Under the left front of a robot vacuum a cover closes the chassis and forms the floor of the side brush's gearbox. x runs outward from the robot's middle, y forward, z up from the floor.

The recess is bounded by x 56.2, y 67.2, a slant from (56.2, 84.9) to (73.9, 67.2), and a radius of 142.1 about the robot's centre. Its seat is at z 14.4, the underside at z 10. Beyond a radius of 140.5 the underside rises as a ramp, by 1.26 mm for each mm outward, and the cover has to follow it. Bosses for 2.6 mm screws: (63, 86), (108, 82.5), (72, 116.5). Keep the 7.6 mm screw wells at (64.5, 114) and (114.5, 73) open.

The brush turns about (90, 89) in a bronze bush, 6 x 8 x 4; its shaft's collar is at z 15.6. The 22 mm hub below tops out at z 9.7. A gear runs on a 2 mm pin at (78.5, 98.6), from z 16.1 up. The gear case, 14.6 mm in radius round both axes, comes down to z 12; its ears sit at z 18, at (73, 80.3) and (61.1, 101.6). Peak torque 0.18 N m. 50,000 a year.

ABS, moulded: one piece closes the underside and holds the bush and the gear's pin, so their distance is set by the tool.

The plate is 2 mm thick with a rim up to the seat, and has 0.3 mm of clearance in the recess. Inside, the rim is cleared for the gear case. Along the robot's edge this takes the whole rim for about 40 mm, and there the ramp thins the plate to 0.4 mm at its very edge.

The hub reaches up to z 9.7, so the plate is dished over it: 13.5 mm in radius, with its floor at z 10.3, 0.6 mm above the hub. Round the dish the underside swells down to z 7.5 and shields the gap from hair. Toward the robot's edge the ramp's slope trims this lip to z 9.3, so there it hides the hub's top by only 0.4 mm, against 2.2 mm elsewhere. The swell slopes back into the plate, but at the cover's rear edge it still stands 1 mm proud.

A solid swell would be up to 4.5 mm thick beside a 2 mm plate: it would sink, also under the pin's post, and take about five times as long to cool. So it is cored from above to a 2 mm skin, which thins to 1.3 mm on the short, steep slope toward the robot's edge. On the skin stand the dish's 2 mm wall, the post, the case screw's boss at (73, 80.3) and a 1.2 mm rib under the gear case's edge, which keeps the gearbox closed there. The holes in post and boss go down to this skin too, or their feet would stay solid and still sink; below the pin's end at z 11.8 the post's hole is only 1.2 mm wide, so that the pin keeps its seat.

An 11.5 mm boss holds the bush from z 11.5 to 15.5, just under the shaft's collar. The bush is pressed in and three heat-staked lugs keep it there. A 5 mm post grips the pin and carries the gear 0.1 mm below its face.

Two bosses rise to z 18 for the case's screws, which enter from above, so the whole drive is built before it goes into the robot.

The model, in build123d:

```python
"""Left brush cover.

Drawn with x outward, then mirrored: in the result x runs to the robot's right, so the cover lies at negative x.
Its lugs are shown already pushed over the bush; staked = False gives it as moulded.
"""

import functools
import math
from build123d import *

DRAFT = 0.5  # on upright walls
SKIN = 2  # the plate's thickness
GATE_SUNK, SUNK_GATE = 0.5, (1.5, 1.3)  # a gate beside another piece lies in a notch; its width and depth
SHUT_OFF = 3  # the lean of an edge at which the halves of a mould shut on each other
PILOT = {2: 1.6, 2.2: 1.75, 2.6: 2.05, 2.9: 2.3}  # cored holes for the tapping screws
CLEAR = {2: 2.2, 2.2: 2.5, 2.5: 2.8, 2.6: 2.9, 2.9: 3.3}
BOSS_D = {2: 4.6, 2.2: 5, 2.6: 5.8, 2.9: 6.2}
PRESS, MOST_PRESS = 0.008, 0.08  # of moulded holes, as a share of the diameter and in mm; a knurl or a stake backs each fit
UNDER_Z = 10
BELT_Z = 22
RAMP_R = 140.5
RAMP_SLOPE = 1.26
RAMP_ENDS = (17, 66)
TOWERS = [(64.5, 114), (114.5, 73), (147.8, -14.3), (113.6, -89.5)]  # screw wells, before mirroring; only the first two pass through this cover
TOWER_BORE = 7.6
LEDGE_Z = 14.4
COVER_TOP = UNDER_Z + SKIN
HEAD_Z = 12.4  # floor of the covers' counterbores
FINE = 0.5
PINION_TEETH = 12
WHEEL_TEETH = 48
PIN_D = 2
CASE_WALL, GEAR_ROOM = 1.6, 13
FINE_CENTRES = FINE * (PINION_TEETH + WHEEL_TEETH) / 2
BRUSH = (90, 89)
DISH_R, DISH_Z = 13.5, 7.5
BRUSH_BUSH = (6, 8, 4)
BUSH_Z = 11.5
HUB_TOP = UNDER_Z - 0.3
BRUSH_COVER = [(56.5, 135), (56.5, 85), (74, 67.5), (135, 67.5), (135, 135)]
BRUSH_COVER_R = 141.8
BRUSH_COVER_GATE = (99, BRUSH_COVER[2][1] + GATE_SUNK)
BRUSH_COVER_SCREWS = [(63, 86), (108, 82.5), (72, 116.5)]
BRUSH_TRAIN_ANGLE, BRUSH_CASE_SCREWS = 140, [(73, 80.3), (61.1, 101.6)]
BRUSH_GEAR_Z = 16.1
BRUSH_EAR_Z = 18


def polar(r, angle, centre=(0, 0)):
    return (centre[0] + r * math.cos(math.radians(angle)), centre[1] + r * math.sin(math.radians(angle)))


def tight(d):
    """The hole that grips a pin of that size."""
    return d - min(PRESS * d, MOST_PRESS)


BRUSH_MOTOR = polar(FINE_CENTRES, BRUSH_TRAIN_ANGLE, BRUSH)


def rect(x0, x1, y0, y1, r=0):
    with BuildSketch() as sketch:
        with Locations(((x0 + x1) / 2, (y0 + y1) / 2)):
            RectangleRounded(abs(x1 - x0), abs(y1 - y0), r) if r else Rectangle(abs(x1 - x0), abs(y1 - y0))
    return sketch.sketch


def oblongs(places, length, width, angle=0):
    with BuildSketch() as sketch:
        with Locations(*places):
            Rectangle(length, width, rotation=angle)
    return sketch.sketch


def discs(places, d):
    with BuildSketch() as sketch:
        with Locations(*places):
            Circle(d / 2)
    return sketch.sketch


def disc(d, at=(0, 0)):
    return discs([at], d)


def poly(points, r=0):
    area = sum(a[0] * b[1] - b[0] * a[1] for a, b in zip(points, [*points[1:], points[0]]))
    with BuildSketch() as sketch:
        Polygon(*(points if area > 0 else points[::-1]), align=None)
        if r:
            fillet(sketch.vertices(), r)
    return sketch.sketch


def paired(outline):
    """An outline on the right with its mirror image on the left."""
    with BuildSketch() as sketch:
        add(outline)
        mirror(about=Plane.YZ)
    return sketch.sketch


def stadium(a, b, width):
    with BuildSketch() as sketch:
        SlotCenterPoint(((a[0] + b[0]) / 2, (a[1] + b[1]) / 2), b, width)
    return sketch.sketch


def grown(outline, amount):
    with BuildSketch() as sketch:
        add(outline)
        offset(amount=amount, kind=Kind.INTERSECTION)
    return sketch.sketch


def prism(outline, z0, z1, draft=DRAFT, plane=Plane.XY):
    """An outline extruded from z0 to z1, narrowing toward z1 by the draft."""
    base, solids = plane.offset(z0), []
    for face in outline.faces():
        solid = Solid.extrude(base * face, base.z_dir * (z1 - z0))
        walls = [wall for wall in solid.faces() if abs(wall.normal_at().dot(base.z_dir)) < 0.5]
        solids.append(solid.draft(walls, base, draft if z1 > z0 else -draft) if draft else solid)
    return solids[0] if len(solids) == 1 else Compound(solids)


def pad(outline, z0, z1, draft=DRAFT, plane=Plane.XY):
    add(prism(outline, z0, z1, draft, plane))


def pocket(outline, z0, z1, draft=DRAFT, plane=Plane.XY):
    add(prism(outline, z0, z1, draft, plane), mode=Mode.SUBTRACT)


def holes(places, d, z0, z1, plane=Plane.XY):
    pocket(discs(places, d), z0, z1, 0, plane)


def pilots(places, screw, z0, z1, plane=Plane.XY):
    """Cored holes for tapping screws that enter at z0."""
    pocket(discs(places, PILOT[screw]), z0, z1, DRAFT, plane)


def bosses(places, screw, root, top, depth, plane=Plane.XY):
    """Bosses for tapping screws that enter at their tops."""
    pad(discs(places, BOSS_D[screw]), top, root, -DRAFT, plane)
    pilots(places, screw, top, top + math.copysign(depth, root - top), plane)


def turned(profile, centre=(0, 0), start=0, sweep=360):
    """A section of (radius, z) points revolved about an upright axis."""
    section = Plane((*centre, 0), x_dir=(*polar(1, start), 0), z_dir=(*polar(1, start - 90), 0)) * poly(profile).face()
    return Solid.revolve(section, sweep, Axis((*centre, 0), (0, 0, 1)))


def lead_in(d, z, way, centre=(0, 0), size=0.4):
    """A chamfer at the mouth of a bore that runs from z the given way."""
    add(turned([(0, z), (d / 2 + size, z), (d / 2 - 0.1, z + way * (size + 0.1)), (0, z + way * (size + 0.1))], centre), mode=Mode.SUBTRACT)


def gate_notch(at, angle, parting, way):
    """A scallop for a gate at that place, in an edge that faces that way, from the parting face up or down."""
    return prism(disc(4, polar(2, angle, at)), parting, parting + way * SUNK_GATE[1], SHUT_OFF)


def stakes(d, z, mouth, centre, over=0.5):
    """Three lugs, pushed with a hot tool from the mouth of a seat over the ring that ends at z."""
    for a in (30, 150, 270):
        pad(oblongs([polar(d / 2 + 0.5 - over, a, centre)], 1, 2, a), z, z + 0.5, 0)
        pocket(oblongs([polar(d / 2 + 0.9, a, centre)], 0.8, 2, a), mouth - 0.3, mouth, 0)


def ramp_plans(more=0):
    x, y = RAMP_ENDS
    return paired(rect(x - more, 160, y - more, 160))


def front_ramp(lift=0, more=0):
    """What the ramp along the robot's front edge takes off the underside, right and left."""
    z = lambda r: UNDER_Z + lift + (r - RAMP_R) * RAMP_SLOPE
    return turned([(134, z(134)), (149, z(134)), (149, z(149))], start=10, sweep=160) & prism(ramp_plans(more), 0, BELT_Z + 10, 1)


def brush_cover_outline(more=0):
    return grown(poly(BRUSH_COVER), more) & disc(2 * (BRUSH_COVER_R + more))


def brush_case_outline(more=0):
    return stadium(BRUSH, BRUSH_MOTOR, 2 * (GEAR_ROOM + more))


def cover_plate(outline, screws):
    """A flush cover of the underside: plate, rim and counterbored screw seats."""
    pad(outline, LEDGE_Z, UNDER_Z, 1)
    pocket(grown(outline, -1.5) - discs(screws, 8.4), COVER_TOP, LEDGE_Z, 0)
    pocket(discs(screws, 5.6), HEAD_Z, UNDER_Z - 3, -1)
    holes(screws, CLEAR[2.6], HEAD_Z, LEDGE_Z)


def mound(lift=0):
    """The swell of the underside round the dish."""
    return Solid.make_loft([Wire.make_circle(r, Plane((*at, z + lift))) for r, at, z in ((DISH_R + 1.5, BRUSH, DISH_Z), (25, polar(7.5, 190, BRUSH), UNDER_Z + 0.3))])


def mound_core():
    """What is cored out of the mound from above, down to a skin."""
    standing = [
        disc(2 * (DISH_R + SKIN), BRUSH),  # the dish's wall
        discs([BRUSH_MOTOR, *BRUSH_CASE_SCREWS], BOSS_D[2.2] + 0.2) + discs(BRUSH_COVER_SCREWS, 8.6),  # feet of the post and bosses, and the screws' seats
        brush_case_outline(1.2) - brush_case_outline(),  # a rib under the gear case's edge
    ]
    with BuildPart() as core:
        add(mound(SKIN) & prism(brush_cover_outline(-0.3 - SKIN), COVER_TOP, DISH_Z))
        add(front_ramp(3.3), mode=Mode.SUBTRACT)  # leaves a skin of 2, square to the ramp
        for outline in standing:
            pocket(outline, COVER_TOP, DISH_Z, -DRAFT)
    return core.part


@functools.cache
def make_right_brush_cover(staked=True):
    core = mound_core()
    with BuildPart() as cover:
        cover_plate(brush_cover_outline(), BRUSH_COVER_SCREWS)
        add(mound() & prism(brush_cover_outline(-0.3), UNDER_Z + 1, DISH_Z - 1, 1))
        add(core, mode=Mode.SUBTRACT)
        pocket(disc(2 * DISH_R, BRUSH), DISH_Z, HUB_TOP + GATE_SUNK + 0.1, 3)  # clear of the mark of the brush's gate
        pocket(brush_case_outline(CASE_WALL + 0.2) + stadium(polar(BRUSH_COVER_R - 1, 42), polar(BRUSH_COVER_R - 1, 54), 10), COVER_TOP, LEDGE_Z, 0)
        pad(disc(11.5, BRUSH) + disc(5, BRUSH_MOTOR), COVER_TOP, BRUSH_GEAR_Z - 0.1)
        for at, depth in zip(BRUSH_CASE_SCREWS, (7.8, 6.5)):  # the first hole goes down to the mound's skin
            bosses([at], 2.2, COVER_TOP, BRUSH_EAR_Z, depth)
        pocket(disc(tight(BRUSH_BUSH[1]), BRUSH), BUSH_Z, BRUSH_GEAR_Z, -0.8)
        holes([BRUSH], BRUSH_BUSH[0] + 0.6, UNDER_Z, BUSH_Z)
        lead_in(BRUSH_BUSH[1], BRUSH_GEAR_Z - 0.1, -1, BRUSH, 0.3)
        holes([BRUSH_MOTOR], tight(PIN_D), COVER_TOP - 0.2, BRUSH_GEAR_Z)
        holes([BRUSH_MOTOR], 1.2, DISH_Z + SKIN, COVER_TOP)  # cores the post's foot, and leaves the pin its seat
        pocket(discs(BRUSH_COVER_SCREWS, 5.6), HEAD_Z, DISH_Z, -1)
        pocket(discs(TOWERS[:2], TOWER_BORE), DISH_Z, LEDGE_Z)
        add([front_ramp(), gate_notch(BRUSH_COVER_GATE, 270, LEDGE_Z, -1)], mode=Mode.SUBTRACT)
        if staked:
            stakes(BRUSH_BUSH[1], BUSH_Z + BRUSH_BUSH[2], BRUSH_GEAR_Z - 0.1, BRUSH, 0.3)
    return cover.part


staked = True
piece = make_right_brush_cover(staked)
about = Plane.YZ

with BuildPart() as twin:
    add(piece)
    mirror(about=about, mode=Mode.REPLACE)

result = twin.part
```
